This hollow shaft carries the tool-turning drive through a robot's forearm at 3,200 rpm and up to 25 N m, and pulls out of its rear hub when the wrist comes off; 1,500 a year. From its front end, a keyed 30 mm bevel gear sits on the first 18 mm and a 30 × 47 × 9 ball bearing follows, a lip seal for 32 mm runs between 30 and 41, and the hub's socket, with 35 involute teeth of module 0.8 and 20°, reaches from 927.5 to 952.5. A 17 mm shaft turns inside, with a 17 × 25 × 4 seal at the front and a ball bearing of 23 mm outside diameter that must float at 474, and from 46 onward another tube with a 35 mm bore surrounds it.

The floating bearing decides the stock: a C45 tube honed to 23 H7, so the bearing can slide in from an end and still run true.

The front steps to 30 mm for gear and bearing. The shoulder to 32 locates the bearing, and the 32 continues as the seal's track, which is induction hardened and ground. It leaves 1.5 mm to the outer tube. The front mouth opens to 25 mm, 4 deep, for the inner seal.

Under the gear, a low key sunk 1.9 mm leaves 1.6 mm of wall; a standard 3 mm sink would leave half a millimetre.

The rear has 22 mm of hobbed teeth behind a 14 mm run-out neck, 25.8 across. Its wall is only 1.4 mm, the weakest place, yet 25 N m gives just 20 MPa in shear. The tube alone would whirl at about 5,900 rpm. The inner shaft's weight lowers that, so the running test should watch for it.

CAD program (CadQuery, mm):

```python
"""A6 drive tube, along z. Its front end lies at z = 46, so a place counted from that end is z less 46."""

import math
import cadquery as cq

FOREARM_LENGTH = 1100
CHAMFER = 0.5
STEP_CHAMFER = 0.4  # a low step's chamfer takes this share of its height
H7 = 0.02  # the honed bore (H7) lies so much over its nominal size
TIGHT = 0.012  # a shaft's seat (m5) lies so much over its nominal size, and a tight bore (N7) so much under it
KEY_W = 5
KEY_L = 12
LOW_KEY_SINK = 1.9


def polar(r, angle):
    return r * math.cos(math.radians(angle)), r * math.sin(math.radians(angle))


B6703 = (17, 23, 4)
B6903 = (17, 30, 7)
B6906 = (30, 47, 9)
CROSS_Y = 203.5
BEARING_U = 64
MIDDLE_D, OUTER_D, HUB_D = 30, 45, 55
MIDDLE_SEAT = MIDDLE_D + TIGHT
PILOT_U = 39  # a 6903 in the large gear carries the inner shaft
TUBE_START, BEARING_END = PILOT_U + B6903[2], BEARING_U + B6906[2]
LARGE_KEY = 57.5
TUBE_SEAL = (32, OUTER_D, 7)
INNER_SEAL = (17, 25, 4)
ELBOW_U = FOREARM_LENGTH - CROSS_Y
SPLINE_MODULE, SPLINE_PLAY, SPLINE_NECK = 0.8, 0.08, 14
A6_TEETH = 35


def spline_d(teeth, height):
    """The diameter that lies so many modules over the pitch circle."""
    return round(SPLINE_MODULE * (teeth + 2 * height), 1)


def spline_points(teeth, heights, play):
    """Outline of 20 degree involute teeth through heights in modules, thinned by a play."""
    pitch_r = SPLINE_MODULE * teeth / 2
    base_r = pitch_r * math.cos(math.radians(20))
    involute = lambda r: math.tan(math.acos(min(base_r / r, 1))) - math.acos(min(base_r / r, 1))
    flank = [(r, math.degrees((math.pi * SPLINE_MODULE / 2 - play) / 2 / pitch_r + involute(pitch_r) - involute(r))) for r in (pitch_r + SPLINE_MODULE * h for h in heights)]
    return [polar(r, 360 * k / teeth + side * half) for k in range(teeth) for side in (-1, 1) for r, half in flank[::-side]]


# The teeth reach from start to end; a neck lets the hob run out
start, end = ELBOW_U + 76, ELBOW_U + 98
neck = start - SPLINE_NECK

seat_r = MIDDLE_SEAT / 2
tube_r = TUBE_SEAL[0] / 2
tip_r = spline_d(A6_TEETH, 1) / 2
neck_r = spline_d(A6_TEETH, -1.4) / 2
bore_r = (B6703[1] + H7) / 2
seal_r = INNER_SEAL[1] / 2
seal_end = TUBE_START + INNER_SEAL[2]

front = STEP_CHAMFER * (tube_r - seat_r)
back = STEP_CHAMFER * (tube_r - tip_r)
inside = STEP_CHAMFER * (seal_r - bore_r)

# Turned tube, drawn as (r, z) on the -x side
result = (
    cq.Workplane(cq.Plane(origin=(0, 0, 0), xDir=(-1, 0, 0), normal=(0, 1, 0)))
    .polyline([
        (seat_r - CHAMFER, TUBE_START),
        (seat_r, TUBE_START + CHAMFER),
        (seat_r, BEARING_END),
        (tube_r - front, BEARING_END),
        (tube_r, BEARING_END + front),
        (tube_r, neck - back),
        (tube_r - back, neck),
        (neck_r, neck),
        (neck_r, start),
        (tip_r, start),
        (tip_r, end - CHAMFER),
        (tip_r - CHAMFER, end),
        (bore_r + CHAMFER, end),
        (bore_r, end - CHAMFER),
        (bore_r, seal_end + inside),
        (bore_r + inside, seal_end),
        (seal_r, seal_end),
        (seal_r, TUBE_START + CHAMFER),
        (seal_r + CHAMFER, TUBE_START),
    ])
    .close()
    .revolve(360, (0, 0, 0), (0, 1, 0))
)

# Keyseat
keyseat = (
    cq.Workplane(cq.Plane(origin=(MIDDLE_D / 2 - LOW_KEY_SINK, 0, LARGE_KEY), xDir=(0, 0, 1), normal=(1, 0, 0)))
    .slot2D(KEY_L, KEY_W)
    .extrude(KEY_W)
)
result = result.cut(keyseat)

# Spline teeth
tooth_gaps = (
    cq.Workplane("XY", origin=(0, 0, start - 1))
    .circle(HUB_D / 2)
    .polyline(spline_points(A6_TEETH, (-1.25, -0.5, 0.3, 1.1), SPLINE_PLAY))
    .close()
    .extrude(end - start + 2)
)
result = result.cut(tooth_gaps)
```
